A gear rack, 24 x 24 mm and 1,690 mm long, runs up the side of a welded column of square steel tube, 150 x 150 x 4 mm, that is straight only to 1.5 mm; the rack needs a true bed between itself and the tube. Its back lies 8 mm inside the column's rear edge, and its 14 screws, M6, sit 9 mm from that back, the first 25.1 mm from the lower end and the rest 125.7 mm apart, each reaching 7 mm out of the rack. The pinion pushes with up to 4.7 kN along the rack and 1.7 kN toward its back. One is needed for each of 40 machines a year.

Machining the tube itself would eat its 4 mm wall, so the bed is a separate flat that is welded on first and milled afterwards. I start with S235 flat, 30 x 16 mm. The finished bed is 8 mm thick with a shoulder 3 mm higher, so there are at least 5 mm to mill off, well over the column's 1.5 mm of bow.

The shoulder, 4 mm wide, stands behind the rack. It lines the rack up over its whole length and takes the pinion's 1.7 kN, so the screws don't have to. Along the rack, 4.7 kN over 14 screws is 340 N each.

The M6 threads are tapped right through the bed, and drill and tap run on into the tube's wall. The screws need only 7 of the bed's 8 mm.

The model, in build123d:

```python
"""Lift rack seat."""

import math
from build123d import *

X, Y, Z = Vector(1, 0, 0), Vector(0, 1, 0), Vector(0, 0, 1)
CUT = Mode.SUBTRACT
UP = (Align.CENTER, Align.CENTER, Align.MIN)
SEAT_W = 30
RACK_SEAT_T = 8
DATUM_H = 3
RACK_DATUM = 4
MODULE = 2
TOOTH = math.pi * MODULE
RACK_HOLE = 9
Z_RACK_TEETH = 269


def at(origin, z=Z, x=None):
    """A place with its z and x directions."""
    return Location(Plane(origin, x_dir=x or (Y if abs(Vector(z).X) > 0.9 else X), z_dir=z))


def block(xs, ys, zs, mode=Mode.ADD):
    with Locations((sum(xs) / 2, sum(ys) / 2, sum(zs) / 2)):
        Box(abs(xs[1] - xs[0]), abs(ys[1] - ys[0]), abs(zs[1] - zs[0]), mode=mode)


def boss(points, way, d, length, mode=Mode.ADD):
    with Locations(*[at(p, way) for p in points]):
        Cylinder(d / 2, length, align=UP, mode=mode)


def drill(points, way, d, depth):
    boss(points, way, d, depth, CUT)


def rack_holes(teeth, lengths=1):
    each = teeth // lengths
    return [TOOTH * (n * each + k) for n in range(lengths) for k in range(each % 20 // 2, each, 20)]


def seat(length, t, datum, holes, y):
    """A flat that is welded to a tube, then milled to a face and a shoulder, and tapped M6. The shoulder's side lies on y = 0."""
    with BuildPart() as flat:
        block((0, length), (-datum, SEAT_W - datum), (0, t))
        block((0, length), (-datum, 0), (t, t + DATUM_H))
        drill([(x, y, t) for x in holes], -Z, 6, t)  # drill and tap run on through the tube's wall
    return flat.part


teeth = Z_RACK_TEETH

result = seat(math.floor(teeth * TOOTH), RACK_SEAT_T, RACK_DATUM, rack_holes(teeth), RACK_HOLE)
```
